Inside the neck of a vacuum nozzle, air has to cross two hinges. Please design the flexible duct.

Measure rearward (y) from the front wall it enters. That wall has a bore of 30.4 to 30.6 mm from y = 0 to 10. The rear wall has a 30.4 mm bore from y = 101.5 to 107, on the same axis when the neck is straight. The first hinge is at y = 2.5, 23 mm below the duct's axis, and bends up by 10° and down by 4°. The second is at y = 63, 7.5 mm below the axis, and bends up by 60°. The tightest room round the duct is 45 mm across.

It must stay airtight at 0.2 bar suction, keep 500 mm² open, and go in without cement. It carries household dust. We build 300,000 nozzles a year.

A bellows bends over both hinges without a sliding seal. I blow-mould it in LDPE, which flexes easily and is cheap in this form.

Ten folds at 8 mm pitch, 42 mm across, fit the 45 mm room. At 60° the bellows bends to a radius of about 55 mm, so the inner crests lie on an arc of (55 − 21) × 1.05 = 36 mm. Over nine gaps that is 4 mm each, and the crests touch at 2.8 mm. The folds won't share the bend evenly, so full tilt with full dip needs a trial. The wall is 0.65 mm.

Blowing sizes only the outside, so the cuffs fit by their outside, 30.4 mm. Each ends in a barb 0.45 mm high that snaps through its wall, and suction draws the barb onto it. A shoulder behind the front wall keeps that cuff from going in too far. Even if the cuffs come out 1.2 mm thick, the narrowest bore, in their tapered tips, is 27.2 mm, or 581 mm².

The model, in CadQuery:

```python
"""Hose."""

from math import cos, radians, tan
import cadquery as cq

WELL = (48, 21.6, 3)
WELL_Y = 9.2
DUCT_D = 30.4
STUB_END = 30
AXLE_Y = 83
BULKHEAD = 44
FOLD_R, FOLD_PITCH, FOLD_ANGLE, CREST_R, ROOT_R = 21, 8, 68, 1.4, 0.9
FIRST_FOLD, FOLDS, HOSE_WALL, CUFF_BARB = 45.5, 10, 0.65, (0.45, 4)  # the barbs' height and length
WELL_BACK, HOSE_END = WELL_Y + WELL[1] / 2, AXLE_Y + BULKHEAD + CUFF_BARB[1]


def slope(degrees):
    return tan(radians(degrees))


def hose_section(over):
    """Half the bellows as blown, in (r, z), with z the brief's y plus 20; its cuffs run on by over. Only their outsides, which the mould sizes, fit anything."""
    r, (barb, reach), front, rear = DUCT_D / 2, CUFF_BARB, WELL_BACK - 0.4, AXLE_Y + BULKHEAD
    cuff = [(r, 0), (r + barb, 0), (r + barb, 1), (r - 0.4, reach), (r - 0.4, reach + over), (0, reach + over)]
    shoulder = [(r, STUB_END + 0.1), (r + barb, STUB_END + 0.1), (r + barb, STUB_END + 2), (r, STUB_END + 3.5)]
    apex = FOLD_R + CREST_R / cos(radians(FOLD_ANGLE)) - CREST_R
    half = (apex - r) / slope(FOLD_ANGLE)
    folds = [(u, FIRST_FOLD + k * FOLD_PITCH + v) for k in range(FOLDS) for u, v in ((r, -half), (apex, 0), (r, half))]
    points = [(u, front - v) for u, v in cuff[::-1]] + shoulder + folds + [(u, rear + v) for u, v in cuff]
    points = list(dict.fromkeys(points))  # without over, the cuffs' last corners coincide
    roots = cq.selectors.BoxSelector((r - 0.1, folds[0][1] - 0.1, -1), (r + 0.1, folds[-1][1] + 0.1, 1))
    return (
        cq.Sketch()
        .polygon(points + points[:1])
        .vertices(roots)
        .fillet(ROOT_R)
        .reset()
        .vertices(">X")
        .fillet(CREST_R)
        .reset()
    )


bore = hose_section(2).wires().val().offset2D(-HOSE_WALL)[0]
section = (
    hose_section(0)
    .face(bore, mode="s")
    .push([(0, HOSE_END)])
    .rect(DUCT_D / 2, 2 * HOSE_END, mode="s")
    .reset()
)
hose = cq.Workplane("XZ").placeSketch(section).revolve(360, (0, 0, 0), (0, 1, 0))

result = hose
```
